Z runs outward along a toy ball's axle from its middle, Y up.
- Half of the drive's frame. It closes at Z 0 on an identical half, turned half a turn about Y, with 2.2 x 19 screws at X ±30.4, Y -3.1.
- Own motor: axis X 16.5, Y -3.1; can 20 x 15 mm, front at Z 9, nose 6 mm. The other motor's rear ends at X -16.5, Z 16, with a 10 mm boss; its terminals, at X -13.5 and -19.5, Y 3.1, reach Z 19.
- Switch on the axle: 7 x 7 mm, Z 0 to 4.5; terminals at X ±1.5 rise to Y 7.4. A rod through the output shaft presses its button; the rod's 3.6 mm head moves between Z 5 and 10.6.
- Output shaft: 4.8 mm journal, Z 10.6 to 13.5, up to 74 N sideways.
- Gear pins, 2 mm, from Z 9.6 at (19.43, 5.41) and (9.06, 7.08); the hubs of their gears start at Z 12.1 and 13.9. Gear radii from the motor on: 2.6, 7.4, 8.4, 9.4 mm.
- Cover at Z 20.4; 2.2 x 9.5 screws at (-7, 10.4), (24, 14.6), (9.8, -8.2).
- Circuit board underside at Y 18.2, screw at X -18, Z 12.
- 200,000 a year.

Each half holds the front of one motor and the rear of the other, so two copies from one mould hold both motors, with 0.1 mm of end play. Each half also has a 2 mm dowel at X 25.9 and a hole for its twin's at X -25.9, which line up the halves.

Acetal is chosen because the shaft runs directly in it: a 5.0 mm bore for the 4.8 mm journal. About 2.5 mm of its length bears after the lead-ins, so at 74 N the pressure is 74 / (4.8 x 2.5) = 6.2 MPa.

A bulkhead at Z 9 to 10.4 is the parting level. Motor and switch pockets open inward and the gear case outward, so both pull straight. The rear motor's pocket runs through the bulkhead to Z 16.1 and breaks into the gear case in a gap up to 3.4 mm wide, where the motor's end lies 0.9 mm from the output gear. The pockets have slanted lead-ins for blind assembly. Bosses hold the gear pins in 2.04 mm holes. The case wall follows the four gears like a belt.

A post on the rear motor's sleeve takes the board's screw; its pilot hole is the only feature that needs a slide. A finger 15 mm long keeps the leads down.

The part in build123d (millimetres):

```python
"""Gearbox frame."""

import functools
import math
from build123d import *

DRAFT = 0.7
DETECTOR_W = 7
DETECTOR_T = 4.5
MODULE = 0.5
STAGES = ((8, 28), (10, 32), (10, 36))
LAYERS = ((10.9, 13.4), (13.9, 16.4), (16.9, 19.9))
MOTOR_AT, MOTOR_FACE, FIRST_GEAR_LEAN = (16.5, -3.1), 9, 19
MOTOR_D = 20
MOTOR_FLATS = 15
MOTOR_L = 25
NOSE_D = 6
TAIL_D = 10
MOTOR_TABS = ((-3, 6.2), (3, 6.2))
PIN_D = 2
PIN_Z = 9.6
PIN_PLAY = 0.04
PIN_BOSS_D = 4.4
END_PLAY = 0.2
INNER_JOURNAL_D = 4.8
INNER_JOURNAL_TOP = 13.5
JOURNAL_PLAY = 0.2
BULKHEAD_TOP, CASE_TOP, CASE_WALL, SLEEVE_WALL, COVER_T = 10.4, 20.4, 1.3, 1.3, 1.3
CASE_ROOMS = (4.5, 8.1, 9.1, 10.1)  # radii round the pinion, the two compound gears and the output gear
COVER_SCREWS = ((-7, 10.4), (24, 14.6), (9.8, -8.2))
LUG_X = 30.4
DOWEL_AT, DOWEL_D, DOWEL_L, DOWEL_BOSS_D, POCKET_LEAD = (25.9, -11.4), 2, 3, 4, 0.5
KEEPER_AT, KEEPER_D, KEEPER_L = (14, 10.5), 2.2, 15  # a finger that holds the leads down
PILOT_D = 1.75
CLEAR_D = 2.4
BOSS_D = 4.8
COVER_SCREW_L = 9.5
FRAME_SCREW_L = 19
RIB_T = 1.2
BOARD_Z = 18.2
BOARD_SCREWS = ((12, -18), (-12, 18))
BASE = (Align.CENTER, Align.CENTER, Align.MIN)
CENTRES = [MODULE * sum(stage) / 2 for stage in STAGES]
TAIL_AT = (-MOTOR_AT[0], MOTOR_AT[1])


def polar(radius, angle, about=(0, 0)):
    return about[0] + radius * math.cos(math.radians(angle)), about[1] + radius * math.sin(math.radians(angle))


def bearing(a, b):
    return math.degrees(math.atan2(b[1] - a[1], b[0] - a[0]))


def gear_places():
    """Axes of the pinion, the first gear, the second gear and the output gear."""
    first = polar(CENTRES[0], 90 - FIRST_GEAR_LEAN, MOTOR_AT)
    reach = math.hypot(*first)
    spread = math.degrees(math.acos((reach**2 + CENTRES[2] ** 2 - CENTRES[1] ** 2) / (2 * reach * CENTRES[2])))
    return MOTOR_AT, first, polar(CENTRES[2], bearing((0, 0), first) + spread), (0, 0)


GEARS_AT = gear_places()


def outline(*corners, plane=Plane.XZ):
    """A closed sketch; a corner with a third number is reached by an arc of that radius, bulging left if positive."""
    with BuildSketch(plane) as sketch:
        with BuildLine():
            for a, b in zip(corners, corners[1:] + corners[:1]):
                if len(b) == 3:
                    RadiusArc(a[:2], b[:2], b[2])
                else:
                    Line(a[:2], b)
        make_face()
    return sketch.sketch


def level(z):
    return Plane.XY.offset(z)


def post(d, z0, z1, at=(0, 0), draft=DRAFT):
    """A round boss or core pin, d across at z0 and drafted toward z1."""
    plane = Plane((*at, z0), z_dir=(0, 0, math.copysign(1, z1 - z0)))
    if not draft:
        return Solid.make_cylinder(d / 2, abs(z1 - z0), plane)
    return Solid.make_cone(d / 2, d / 2 - abs(z1 - z0) * math.tan(math.radians(draft)), abs(z1 - z0), plane)


def pilot(mouth, end, at):
    """Cored hole for a thread-forming screw, with its lead-in."""
    way = math.copysign(1, end - mouth)
    return post(PILOT_D + 0.05, mouth, end, at, 0.5).fuse(post(CLEAR_D, mouth, mouth + way * 0.4, at, 45))


def drafted(sketch, way, length, angle=DRAFT):
    """The sketch drawn out along way, its walls leaning in by angle."""
    with BuildPart() as body:
        extrude(sketch, length, dir=way)
        walls = [face for face in body.faces() if abs(face.normal_at().dot(Vector(way))) < 0.5]
        draft(walls, Plane(sketch.faces()[0].center(), z_dir=way), angle)
    return body.part


def rib(x0, x1, y0, y1, root, tip):
    """A drafted rib that is x0..x1 by y0..y1 at its tip."""
    top = outline((x0, y0), (x1, y0), (x1, y1), (x0, y1), plane=level(tip))
    return drafted(top, (0, 0, math.copysign(1, root - tip)), abs(root - tip), -DRAFT)


def bore(d, z0, z1, lead=0.25):
    """A plain bore with a lead-in at z0."""
    return post(d, z0, z1, draft=0).fuse(post(d + 2 * lead, z0, z0 + math.copysign(lead + 0.05, z1 - z0), draft=45))


PIN_BOSS_TOPS = (LAYERS[0][0] + 1, LAYERS[1][0] - END_PLAY)


def can_section(at, z, grow):
    """The motor's section, grow larger all round."""
    with BuildSketch(level(z)) as section:
        with Locations(at):
            Circle(MOTOR_D / 2 + grow)
            Rectangle(2 * MOTOR_D, MOTOR_FLATS + 2 * grow, mode=Mode.INTERSECT)
    return section.sketch


def sleeve(at, z0, z1, grow):
    """The motor's section, grow larger at z0 and drafted toward z1."""
    return drafted(can_section(at, z0, grow), (0, 0, math.copysign(1, z1 - z0)), abs(z1 - z0))


def case_section(z, grow):
    """A belt round the four gears, grow larger all round."""
    circles, corners = list(zip(GEARS_AT, CASE_ROOMS)), []
    for (a, ra), (b, rb) in zip(circles, circles[1:] + circles[:1]):
        normal = bearing(a, b) - math.degrees(math.acos((ra - rb) / math.dist(a, b)))
        corners += [(*polar(ra + grow, normal, a), -ra - grow), polar(rb + grow, normal, b)]
    return outline(*corners, plane=level(z))


def case_body(z0, z1, grow):
    return drafted(case_section(z0, grow), (0, 0, math.copysign(1, z1 - z0)), abs(z1 - z0))


TAIL_Z = MOTOR_L - MOTOR_FACE + 0.1
CUP_TOP = TAIL_Z + 1.2
TAB_HOLES = [(TAIL_AT[0] - x, TAIL_AT[1] + y) for x, y in MOTOR_TABS]


def board_post(d, y0, y1, draft=DRAFT):
    """On the axis of the board's screw, which stands up from the tail's sleeve."""
    return post(d, y0, y1, draft=draft).moved(BOARD_POST_AT)


BOARD_POST_AT = Plane((BOARD_SCREWS[0][1], 0, BOARD_SCREWS[0][0]), x_dir=(1, 0, 0), z_dir=(0, 1, 0)).location
SLEEVE_TOP = MOTOR_AT[1] + MOTOR_FLATS / 2 + 0.3 + SLEEVE_WALL


@functools.cache
def make_gearbox_frame():
    """Half of the drive's frame: it takes its own motor's nose, the other motor's tail, a target switch and one gear train, and carries the board."""
    wall, half = 0.3 + SLEEVE_WALL, DETECTOR_W / 2 + 0.1
    with BuildPart() as frame:
        for at, top in ((MOTOR_AT, BULKHEAD_TOP), (TAIL_AT, CUP_TOP)):
            add(sleeve(at, MOTOR_FACE, 0, wall))
            add(sleeve(at, MOTOR_FACE, top, wall))
        for side in (1, -1):
            for end in (0, BULKHEAD_TOP):
                add(post(BOSS_D + 0.2, MOTOR_FACE, end, (side * LUG_X, MOTOR_AT[1])))
                add(rib(*sorted((side * (LUG_X - 3.4), side * LUG_X)), MOTOR_AT[1] - 1.3, MOTOR_AT[1] + 1.3, MOTOR_FACE, end))
        add(rib(-7, 7, -half - SLEEVE_WALL, half + SLEEVE_WALL, MOTOR_FACE, 0))
        add(case_body(MOTOR_FACE, CASE_TOP, CASE_WALL + 0.1))
        add(case_body(CASE_TOP, BULKHEAD_TOP, 0.05), mode=Mode.SUBTRACT)
        add(sleeve(TAIL_AT, MOTOR_FACE, TAIL_Z, wall))
        for at in COVER_SCREWS:
            add(post(BOSS_D, MOTOR_FACE, CASE_TOP, at, 0.6))
        for at, top in zip(GEARS_AT[1:3], PIN_BOSS_TOPS):
            add(post(PIN_BOSS_D, MOTOR_FACE - 0.6, top, at))
        add(post(INNER_JOURNAL_D + 2.8, MOTOR_FACE, INNER_JOURNAL_TOP))
        # the board's post and rest, and the keeper of the leads
        add(board_post(BOSS_D + 0.2, SLEEVE_TOP - 0.5, BOARD_Z))
        add(pilot(BOARD_Z, SLEEVE_TOP + 1, (0, 0)).moved(BOARD_POST_AT), mode=Mode.SUBTRACT)
        x, y = GEARS_AT[2]
        add(rib(x - RIB_T / 2, x + RIB_T / 2, y + CASE_ROOMS[2] + 0.5, BOARD_Z - 0.06, MOTOR_FACE, BOARD_SCREWS[0][0] + 2))
        add(post(KEEPER_D, MOTOR_FACE, MOTOR_FACE - KEEPER_L, KEEPER_AT))
        # each half's dowel enters the other half
        hole = (-DOWEL_AT[0], DOWEL_AT[1])
        add([post(DOWEL_BOSS_D, MOTOR_FACE, 0, hole), post(DOWEL_BOSS_D - 1, MOTOR_FACE, 0, DOWEL_AT), post(DOWEL_D, 0, 0.4 - DOWEL_L, DOWEL_AT, 0),
             post(DOWEL_D, 0.4 - DOWEL_L, -DOWEL_L, DOWEL_AT, 45)])
        add([post(DOWEL_D + JOURNAL_PLAY, 0, 2 * DOWEL_L, hole, 0.5), post(DOWEL_D + 0.9, 0, 0.45, hole, 45)], mode=Mode.SUBTRACT)
        # motor pockets
        add(sleeve(MOTOR_AT, 0, MOTOR_FACE, 0.2), mode=Mode.SUBTRACT)
        add(sleeve(TAIL_AT, 0, TAIL_Z, 0.27), mode=Mode.SUBTRACT)
        for at in (MOTOR_AT, TAIL_AT):
            add(drafted(can_section(at, 0, 0.2 + POCKET_LEAD), (0, 0, 1), 2 * POCKET_LEAD, 30), mode=Mode.SUBTRACT)
        with Locations(MOTOR_AT):
            add(bore(NOSE_D + 0.1, MOTOR_FACE, BULKHEAD_TOP), mode=Mode.SUBTRACT)
        with Locations(TAIL_AT):
            add(bore(TAIL_D + 0.1, TAIL_Z, CUP_TOP), mode=Mode.SUBTRACT)
        with Locations(*((x, y, TAIL_Z) for x, y in TAB_HOLES)):
            Box(2.6, 1.4, CUP_TOP - TAIL_Z, align=BASE, mode=Mode.SUBTRACT)
        # switch pocket, the notch for its tabs, and the shaft's inner bearing
        add(rib(-half, half, -half, half, 0, DETECTOR_T + 0.1), mode=Mode.SUBTRACT)
        with BuildSketch():
            Rectangle(2 * half + 0.8, 2 * half + 0.8)
        extrude(amount=2 * POCKET_LEAD, taper=25, mode=Mode.SUBTRACT)
        add(rib(-half + 0.1, half - 0.1, -half + 0.9, half - 0.9, 0, MOTOR_FACE), mode=Mode.SUBTRACT)
        add(rib(-half + 1.2, half - 1.2, 0, half + 3, 0, DETECTOR_T), mode=Mode.SUBTRACT)
        add(bore(INNER_JOURNAL_D + JOURNAL_PLAY, INNER_JOURNAL_TOP, MOTOR_FACE, 0.1), mode=Mode.SUBTRACT)
        # pins and screws
        for at, top in zip(GEARS_AT[1:3], PIN_BOSS_TOPS):
            with Locations(at):
                add(bore(PIN_D + PIN_PLAY, top, PIN_Z), mode=Mode.SUBTRACT)
        for at in COVER_SCREWS:
            add(pilot(CASE_TOP, CASE_TOP + COVER_T - COVER_SCREW_L - 1, at), mode=Mode.SUBTRACT)
        add(pilot(0, FRAME_SCREW_L - BULKHEAD_TOP + 0.7, (LUG_X, MOTOR_AT[1])), mode=Mode.SUBTRACT)
        add(post(CLEAR_D + 0.25, 0, BULKHEAD_TOP, (-LUG_X, MOTOR_AT[1])), mode=Mode.SUBTRACT)
    return frame.part


result = make_gearbox_frame()
```
